Inside a robot joint, a fixed housing nose carries a roller bearing and, beyond it, the flexible cup of a strain wave gear. This part sits between nose and cup and must also clamp the bearing's inner ring. Datum: the nose's end face, z 0, in mm.

- Nose: 39.99 dia.
- Bearing inner ring: 40 bore, 51.8 outside, edges chamfered 0.4, ending at z 1.5.
- Cup: boss 34 dia, seated at z 3, to be centred. Outside the boss its wall starts at z 4.6.
- Through cup and nose, on a 28 circle: 12 M3 screws at 1.7 N m and, at every fifth place, three 3 mm dowels.
- A shaft of 18.02 dia spins through the middle.
- The bearing's outer ring, 52.4 inside, turns.
- Loads: 107 N m peak torque from the cup, or 107 N m tilting on the bearing.
- 800 a year.

Tilting needs a clamp of about 4 × 107 / 0.0435 = 9.8 kN on the bearing ring. The screws give 12 × 2.8 = 34 kN, so there is force to spare; the question is how to share it between nose and ring.

A 47 mm rim meets the ring first, while the part's foot is still 0.01 mm off the nose. The screws then draw the foot down and the rim bends like a stiff spring. I estimate 16 kN of clamp and about 420 MPa at the rim's fillet, both to be tested. That calls for steel, 42CrMo4, turned from bar and ground to suit each bearing.

The rim is 2.5 mm thick, with a 0.3 mm fillet in its corner. A 1 mm deep recess centres the cup's boss, and a 19 mm eye clears the shaft.

Friction at the cup carries at most 34 × 0.15 × 14 = 71 N m, short of the peak. So the dowel holes are reamed, only 0.02 mm over the dowels. Holes that close won't meet the nose's if each part is drilled alone. The part is screwed on its nose, centred by the bearing, and both are drilled and reamed in line; a second reamer then opens this part's holes to 3.02 mm. The two are marked as a set, taken apart and washed.

CAD program (CadQuery, mm):

```python
"""Large cup seat. The nose's end face, z 0 in the brief, lies at z 14.5 here."""

import math
import cadquery as cq

BEARING_FROM = 6
PINCH = 0.01
SEAT_SPIGOT, SEAT_WEB, SEAT_RIM, SEAT_FILLET = 1.5, 1.5, 1, 0.3  # the cup seat: inside the bearing, between bearing and cup, and round the cup's boss
CUP_DOWELS = 3
SEAT_DOWEL_PLAY = 0.02

land = 18
screw = 3
roller = (40, 65, 10)
clamp = 47
boss = 34
cup_circle, cup_count = 28, 15

bearing_to = BEARING_FROM + roller[2]
nose = bearing_to - SEAT_SPIGOT
cup_from = bearing_to + SEAT_WEB


def polar(r, angle):
    return r * math.cos(math.radians(angle)), r * math.sin(math.radians(angle))


def circle(d, count, start=0):
    return [polar(d / 2, start + 360 * k / count) for k in range(count)]


def cup_spots(dowels=False):
    """On the cup's bolt circle three dowels stand among the screws."""
    return [spot for k, spot in enumerate(circle(cup_circle, cup_count)) if (k % (cup_count // CUP_DOWELS) == 0) == dowels]


def cup_seat_profile():
    """It is of steel, for its rim holds the arm on. The rim meets the roller bearing's inner ring first; the cup's screws then draw it down on the housing's nose."""
    spigot, rim, eye, recess = (roller[0] - 0.02) / 2, clamp / 2, (land + 1) / 2, (boss + 0.02) / 2
    bottom, top = nose + PINCH, cup_from + SEAT_RIM
    return [
        (spigot - 0.3, bottom), (spigot, bottom + 0.3),
        (spigot, bearing_to),
        (rim - 0.2, bearing_to), (rim, bearing_to + 0.2),
        (rim, top - 0.2), (rim - 0.2, top),
        (recess + 0.1, top), (recess, top - 0.1),
        (recess, cup_from),
        (eye, cup_from),
        (eye, bottom + 0.2), (eye + 0.2, bottom),
    ]


def in_seat_corner(edge):
    return abs(edge.radius() - (roller[0] - 0.02) / 2) < 0.01 and abs(edge.Center().z - bearing_to) < 0.01


seat = (
    cq.Workplane("XZ")
    .polyline(cup_seat_profile())
    .close()
    .revolve(360, (0, 0, 0), (0, 1, 0))
    .edges("%CIRCLE")
    .filter(in_seat_corner)
    .fillet(SEAT_FILLET)
)

cup_holes = (
    cq.Workplane("XY", origin=(0, 0, cup_from))
    .pushPoints(cup_spots())
    .circle((screw + 0.2) / 2)
    .extrude(nose - cup_from)
)
dowel_holes = (
    cq.Workplane("XY", origin=(0, 0, cup_from))
    .pushPoints(cup_spots(dowels=True))
    .circle((screw + SEAT_DOWEL_PLAY) / 2)
    .extrude(nose - cup_from)
)

result = seat.cut(cup_holes).cut(dowel_holes)
```
